An eight-port RJ45 jack needs its plastic block screened and earthed to plugs, panel and host board. Take x from the middle, y back from the outer face, z from the roof toward the board at 25.1. The block is 63.4 mm wide, from y 0.2 to 27.8 and z 0.2 to 24.7 at its front edge, where notches at x ±15.75, y 1.6 to 2.6 can hold you. Behind y 3.5 the block steps out to the board. Port columns are at x ±7.875 and ±23.625, mirrored about z 12.5. Measured from there, plugs 11.68 wide fill 2.4 to 9.2, latches reach the outer edge through a 4.06 slot, and lamps 3.1 x 1.75 sit at 10.8, 5.6 each side. Recesses for earthing tabs flank each plug, out to 7.1, from 4.35 to 6.75 and back to y 5.8. The panel's opening clears ends and roof by 0.5; its rear face is at y 2.6. Board holes, 1.7 across, lie under both ends at y 12.55 and 20.95. Cables pull 50 N forward. Volume: 200,000 a year.

One sheet can do all the earthing, so I stamp the shield as one blank from 0.2 half-hard C260 brass. It springs and folds at a 0.25 inner radius. Nickel plating protects it.

It slides over the block from the front. Two small keepers in the lip then bend into the notches, and the rear wall folds shut and latches on the ends.

Each port window has a tab on both sides. Their inner faces stand 5.57 from the port's middle and the plug's side 5.84, so each is pressed 0.27. Three fingers on each end and three on the roof stand 0.7 out at the panel's edge. The 0.5 gap presses them 0.2. Held at its root, 2 from the panel's edge, a finger springs only about 0.05 before the brass yields at 360 MPa. So all nine, on ends and roof, are expected to take a set at first fitting, of up to 0.15, and may then miss a wider opening.

Four legs, 1.4 wide, enter the board. A bead along each one stiffens it.

The part in CadQuery (millimetres):

```python
"""Shield. One blank. Once it is on the housing, the keepers are staked and the rear wall is folded shut."""

import math

import cadquery as cq

WIDTH, HEIGHT, DEPTH, PITCH = 64, 25, 28, 15.75
PIN_TIP = 28.6
SHEET, FOLD = 0.2, 0.25  # the shield's thickness and inner bend radius
PLAY = 0.05
NEAR, FAR = 1, -1
MID, CORNER, INSIDE = HEIGHT / 2, SHEET + FOLD, WIDTH / 2 - SHEET
COLUMNS = [(i - 1.5) * PITCH for i in range(4)]
PARTITIONS = [x + PITCH / 2 for x in COLUMNS[:-1]]
LIP_L, NOTCH_W, NOTCH_Y = 3.3, 4.4, 0.9
KEEPER_X, KEEPER_Y, KEEPER_WINDOW, KEEPER_W, KEEPER_L, KEEPER_ANGLE = PITCH, 2.6, (1.6, 1.2), 1, 0.85, 35
MOUTH_W, MOUTH_LEVEL, LAMP_LEVELS, LAMP_EDGE = 12.8, 1.8, (9.7, 11.9), 7.35
TAB_X = 6.7
TAB_ROOT = 0.4
TAB_LEVEL = 5.55
TAB_W = 2
TAB_R = 0.45
RELIEF = 0.4
TAB_STEPS = [(TAB_ROOT, -81.5, 0.4), (3.5, -24, 1.5), (0.7, 0, 0)]  # flat enough to spring back from a plug's 0.25 to 0.4
SIDE_TOP, SIDE_STEP, STEP_Y, REAR_TOP, TIE_Y = 24.5, 24.9, 6.8, 22.8, 0.8
LEG_Y, LEG_W, BEAD, BEAD_H, BEAD_Z = (12.55, 20.95), 1.4, (4, 0.3), 0.15, 26
FINGER_Z = [13.85 + i * 6.25 for i in (-1, 0, 1)]
FINGER_Y, FINGER_END, FINGER_ROOT_W, FINGER_TIP_W, FINGER_GAP = 0.65, 7.5, 2.4, 1.8, 0.6
FINGER_STEPS = [(0, -21, 1), (2.8, 21, 3), (2, 0, 0)]
FLAP_Y, FLAP_H, FLAP_GAP, REAR_FLAP_Y = 9.9, 2.9, 0.3, 24.7
LATCH_Y, LATCH_Z, LATCH_WINDOW = 26.45, 17.1, (1.4, 5)
LANCE_Y, LANCE_W, LANCE_STEPS = 26.95, 4.4, [(0, 20, 0.4), (1, 0, 0)]
FLAT, SIDE_END = WIDTH / 2 - CORNER, DEPTH - CORNER


def about(middle, size):
    return middle - size / 2, middle + size / 2


def span(x, y, z):
    """A block between two values on each axis."""
    block = cq.Workplane("XY").box(x[1] - x[0], y[1] - y[0], z[1] - z[0], centered=False)
    return block.translate((x[0], y[0], z[0]))


def both_sides(half):
    """A symmetric outline from its right half."""
    return half + [(-x, y) for x, y in reversed(half)]


def polar(length, angle):
    return cq.Vector(length * math.cos(math.radians(angle)), length * math.sin(math.radians(angle)), 0)


def bent_strip(start, heading, steps, thick):
    """Edge view of a bent strip, about its middle line."""

    def sides(point, angle):
        half = polar(thick / 2, angle + 90)
        return point + half, point - half

    at = cq.Vector(start[0], start[1], 0)
    ends = sides(at, heading)
    strip = cq.Sketch().segment(*ends)
    for length, turn, radius in steps:
        if length:
            at = at + polar(length, heading)
            starts, ends = ends, sides(at, heading)
            for a, b in zip(starts, ends):
                strip = strip.segment(a, b)
        if turn:
            r, inward = radius + thick / 2, math.copysign(90, turn)
            centre = at + polar(r, heading + inward)
            halfway = heading + turn / 2
            middles = sides(centre - polar(r, halfway + inward), halfway)
            heading += turn
            at = centre - polar(r, heading + inward)
            starts, ends = ends, sides(at, heading)
            for a, m, b in zip(starts, middles, ends):
                strip = strip.arc(a, m, b)
    return strip.segment(*ends).assemble()


def port_place(x, row):
    return cq.Location((x, 0, MID), (0, 1, 0), 0 if row == NEAR else 180)


PORTS = [port_place(x, row) for row in (NEAR, FAR) for x in COLUMNS]
TAB_LOW, TAB_HIGH = about(TAB_LEVEL, TAB_W + 2 * RELIEF)
MOUTH = both_sides([(MOUTH_W / 2, MOUTH_LEVEL), (MOUTH_W / 2, TAB_LOW), (TAB_X + TAB_ROOT, TAB_LOW),
                    (TAB_X + TAB_ROOT, TAB_HIGH), (MOUTH_W / 2, TAB_HIGH), (MOUTH_W / 2, LAMP_LEVELS[0]), (LAMP_EDGE, LAMP_LEVELS[0]),
                    (LAMP_EDGE, LAMP_LEVELS[1]), (NOTCH_W / 2, LAMP_LEVELS[1]), (NOTCH_W / 2, MID)])
SIDE = [(0, CORNER), (SIDE_END, CORNER), (SIDE_END, REAR_TOP), (REAR_FLAP_Y, REAR_TOP), (REAR_FLAP_Y, SIDE_TOP),
        (STEP_Y + RELIEF, SIDE_TOP), (STEP_Y, SIDE_STEP), (TIE_Y + RELIEF, SIDE_STEP), (TIE_Y, HEIGHT - CORNER),
        (0, HEIGHT - CORNER)]
FLAP = [(FLAP_Y, 0), (SIDE_END - FLAP_GAP, 0), (SIDE_END - FLAP_GAP, CORNER), (DEPTH - FLAP_GAP - FLAP_H, FLAP_H),
        (FLAP_Y + FLAP_H - CORNER, FLAP_H), (FLAP_Y, CORNER)]
REAR_FLAP = [(DEPTH, CORNER), (DEPTH, REAR_TOP), (REAR_FLAP_Y, REAR_TOP), (REAR_FLAP_Y, DEPTH - REAR_FLAP_Y), (SIDE_END, CORNER)]


def finger_outline(end, gap=0):
    root, tip = FINGER_ROOT_W / 2 + gap, FINGER_TIP_W / 2 + gap
    return [(FINGER_Y, -root), (end, -tip), (end, tip), (FINGER_Y, root)]


def port_tab():
    """Earths a shielded plug."""
    return (
        cq.Workplane("XY", origin=(0, 0, TAB_LEVEL - TAB_W / 2))
        .placeSketch(bent_strip((TAB_X + TAB_ROOT, SHEET / 2), 180, TAB_STEPS, SHEET))
        .extrude(TAB_W)
        .faces(">Y").edges("not |Z").fillet(TAB_R)
    )


def panel_finger():
    """Presses on the edge of the panel's cut-out; it stands out of the plane x = 0."""
    finger = (
        cq.Workplane("XY", origin=(0, 0, -FINGER_ROOT_W))
        .placeSketch(bent_strip((-SHEET / 2, FINGER_Y), 90, FINGER_STEPS, SHEET))
        .extrude(2 * FINGER_ROOT_W)
    )
    tip = finger.val().BoundingBox().ymax - FINGER_TIP_W / 2 - PLAY
    outline = finger_outline(tip)
    blank = (
        cq.Workplane("YZ", origin=(-WIDTH / 2, 0, 0))
        .moveTo(*outline[0])
        .lineTo(*outline[1])
        .threePointArc((tip + FINGER_TIP_W / 2, 0), outline[2])
        .lineTo(*outline[3])
        .close()
        .extrude(WIDTH)
    )
    return finger.intersect(blank)


def add_finger(part, place):
    """Cuts a finger's slot in the sheet and puts the finger in it."""
    slot = (
        cq.Workplane("YZ", origin=(-SHEET, 0, 0))
        .polyline(finger_outline(FINGER_END, FINGER_GAP)).close()
        .extrude(SHEET)
    )
    return part.cut(slot.val().moved(place)).union(panel_finger().val().moved(place))


def end_wall():
    """The right end, bent from the face, with two beaded solder legs, three fingers and the rear flap's catch."""
    side = (
        cq.Workplane("YZ")
        .polyline(SIDE).close()
        .extrude(WIDTH)
        .union(
            cq.Workplane("YZ")
            .pushPoints([(y, SIDE_TOP) for y in LEG_Y])
            .slot2D(2 * (PIN_TIP - SIDE_TOP), LEG_W, 90)
            .extrude(WIDTH)
        )
    )
    wall = (
        cq.Workplane("XY")
        .placeSketch(bent_strip((FLAT, SHEET / 2), 0, [(0, 90, FOLD), (DEPTH, 0, 0)], SHEET))
        .extrude(PIN_TIP)
        .intersect(side)
        .cut(span((INSIDE, WIDTH / 2), (LANCE_Y - LATCH_WINDOW[0], LANCE_Y), about(LATCH_Z, LATCH_WINDOW[1])))
    )
    beads = (
        cq.Workplane("YZ")
        .pushPoints([(y, BEAD_Z) for y in LEG_Y])
        .slot2D(BEAD[0] + 2 * BEAD_H, BEAD[1] + 2 * BEAD_H, 90)
        .extrude(BEAD_H, taper=45)
    )
    wall = wall.union(beads.translate((WIDTH / 2, 0, 0))).cut(beads.translate((INSIDE, 0, 0)))
    for z in FINGER_Z:
        wall = add_finger(wall, cq.Location((WIDTH / 2, 0, z)))
    lance = (
        cq.Workplane("XY", origin=(0, 0, LATCH_Z - LANCE_W / 2))
        .placeSketch(bent_strip((INSIDE + SHEET / 2, LANCE_Y), -90, LANCE_STEPS, SHEET))
        .extrude(LANCE_W)
    )
    return wall.union(lance)


def flap(plane, start, turn, outline):
    """Turns the corner and lies on the right end wall."""
    steps = [(SHEET + PLAY, turn, FOLD), (DEPTH - REAR_FLAP_Y, 0, 0)]
    return (
        cq.Workplane(plane)
        .workplane(offset=-DEPTH)
        .placeSketch(bent_strip((FLAT, start), 0, steps, SHEET))
        .extrude(2 * DEPTH)
        .intersect(cq.Workplane("YZ").polyline(outline).close().extrude(WIDTH))
    )


def shield_shell(keeper_angle):
    """Lip, face, roof and ends."""
    steps = [(LIP_L - CORNER, 90, FOLD), (HEIGHT - 2 * CORNER, 90, FOLD), (DEPTH - 2 * CORNER, 0, 0)]
    keeper = (
        cq.Workplane("YZ", origin=(KEEPER_X - KEEPER_W / 2, 0, 0))
        .placeSketch(bent_strip((KEEPER_Y, HEIGHT - SHEET / 2), 180, [(0, keeper_angle, FOLD), (KEEPER_L, 0, 0)], SHEET))
        .extrude(KEEPER_W)
    )
    shell = (
        cq.Workplane("YZ")
        .placeSketch(bent_strip((LIP_L, HEIGHT - SHEET / 2), 180, steps, SHEET))
        .extrude(FLAT)
        .union(span((FLAT, WIDTH / 2), (TIE_Y, FLAP_Y - RELIEF), (0, SHEET)))
        .union(end_wall())
        .union(flap("XZ", SHEET / 2, 90, FLAP))
        .cut(span(about(KEEPER_X, KEEPER_WINDOW[0]), (KEEPER_Y - KEEPER_WINDOW[1], KEEPER_Y), about(HEIGHT, 1)))
        .union(keeper)
    )
    shell = shell.union(shell.mirror("YZ"))
    mouth = cq.Workplane("XZ", origin=(0, NOTCH_Y, 0)).polyline(MOUTH).close().extrude(NOTCH_Y)
    for place in PORTS:
        shell = shell.cut(mouth.val().moved(place))
    tab = port_tab()
    for place in PORTS:
        shell = shell.union(tab.val().moved(place)).union(tab.mirror("YZ").val().moved(place))
    # The roof has a finger between each two columns
    for x in PARTITIONS:
        shell = add_finger(shell, cq.Location((x, 0, 0), (0, 1, 0), 90))
    return shell


def rear_wall():
    wall = (
        span((0, FLAT), (DEPTH - SHEET, DEPTH), (CORNER, REAR_TOP))
        .union(flap("XY", DEPTH - SHEET / 2, -90, REAR_FLAP))
        .cut(span((0, WIDTH), about(LATCH_Y, LATCH_WINDOW[0]), about(LATCH_Z, LATCH_WINDOW[1])))
    )
    return wall.union(wall.mirror("YZ"))


rear_fold = (
    cq.Workplane("YZ", origin=(-FLAT, 0, 0))
    .placeSketch(bent_strip((SIDE_END, SHEET / 2), 0, [(0, 90, FOLD)], SHEET))
    .extrude(2 * FLAT)
)

result = shield_shell(KEEPER_ANGLE).union(rear_fold).union(rear_wall())
```
